- Datum: upper face of a small ball bearing's inner ring, z up. The ring is 10 mm inside and 11.6 mm outside; the outer ring turns separately.
- Job: carries an encoder's code disc on a robot wrist's output tube, and sets its height.
- Tube: 10 mm across, ending at z = 17.65. A flat 0.3 mm deep and 6 mm long is centred at z = 12.15.
- Circuit board: fixed, with a 14 mm hole, z = 2.5 to 4.1.
- Code disc: 38 mm across and 0.5 mm thick, with a 13.04 mm bore and a 34 mm track. Its middle belongs at z = 16.1, in a 1.7 mm slot of the reading head. A 0.2 mm shim lies under it.
- Reading head: fixed, from radius 14.5 mm outward, above z = 12.1.
- A rubber grommet hangs down to z = 18.1.
- Speed 30 rpm, negligible load; 1,500 a year.

The disc's height matters most, so the hub stands directly on the bearing's inner ring and nobody has to set it. From there to the disc's shoulder is 15.65 mm. Shim and half the disc bring the middle to 16.1 mm.

It is turned from 6061-T6 in one piece. The lower part is a thin skirt, 12.4 mm across, which passes the board's 14 mm hole with 0.8 mm a side. Its foot is chamfered by 0.5 mm outside, so it touches the inner ring only and not the one that turns separately.

Above the board the hub widens to 18 mm over a height of 7 mm. That gives a 4 mm wall for an M3 x 4 set screw, which bears on the tube's flat. The head is still 5.5 mm away.

A spigot 13 mm across and 2 mm high centres the disc, which is bonded on. It ends level with the tube, 0.45 mm under the grommet. The bore has 0.02 mm a side on the tube, which the set screw pushes to one side, and the disc has 0.02 mm a side on the spigot. So the disc can sit up to 0.04 mm off centre. On its 34 mm track that misreads the angle by up to 0.13°, alike in every turn. The disc must therefore be pushed away from the set screw's hole while it is bonded. The screw draws the hub 0.02 mm toward its own side, the disc sits 0.02 mm the other way, and only the difference between the two plays is left.

The model, in OpenSCAD:

```openscad
// Small encoder hub. z = 0 is the disc's shoulder, 15.65 mm above the brief's datum.

$fn = 96;

tube_bearing_bore = 10;  // 6703's smaller sister, 6700
hub_top = 64.5;
shim_z = 80.15;
tube_r = tube_bearing_bore / 2;

LEAD_IN = 0.3;
SLIP = 0.02;  // a side, off the shaft, in pilots and bonded seats
ENCODER_HUB_WALL = 4;
ENCODER_HUB_H = 7;
ENCODER_SPIGOT_H = 2;
ENCODER_SKIRT = 1.2;

bore_chamfer = 0.2;
skirt_chamfer = 0.5;
screw_hole_d = 3;
eps = 0.1;

module encoder_hub_outline() {
    bore = tube_r + SLIP;
    skirt = tube_r + ENCODER_SKIRT;
    outer = tube_r + ENCODER_HUB_WALL;
    spigot = tube_r + 1.5;
    foot = hub_top - shim_z;

    polygon([
        [bore + bore_chamfer, foot],
        [skirt - skirt_chamfer, foot],
        [skirt, foot + skirt_chamfer],
        [skirt, -ENCODER_HUB_H],
        [outer, -ENCODER_HUB_H],
        [outer, 0],
        [spigot, 0],
        [spigot, ENCODER_SPIGOT_H - LEAD_IN],
        [spigot - LEAD_IN, ENCODER_SPIGOT_H],
        [bore, ENCODER_SPIGOT_H],
        [bore, foot + bore_chamfer]
    ]);
}

difference() {
    rotate_extrude() encoder_hub_outline();

    // radial screw hole, through one wall
    translate([tube_r - 1, 0, -ENCODER_HUB_H / 2])
        rotate([0, 90, 0])
            cylinder(d = screw_hole_d, h = ENCODER_HUB_WALL + 1 + eps);
}
```
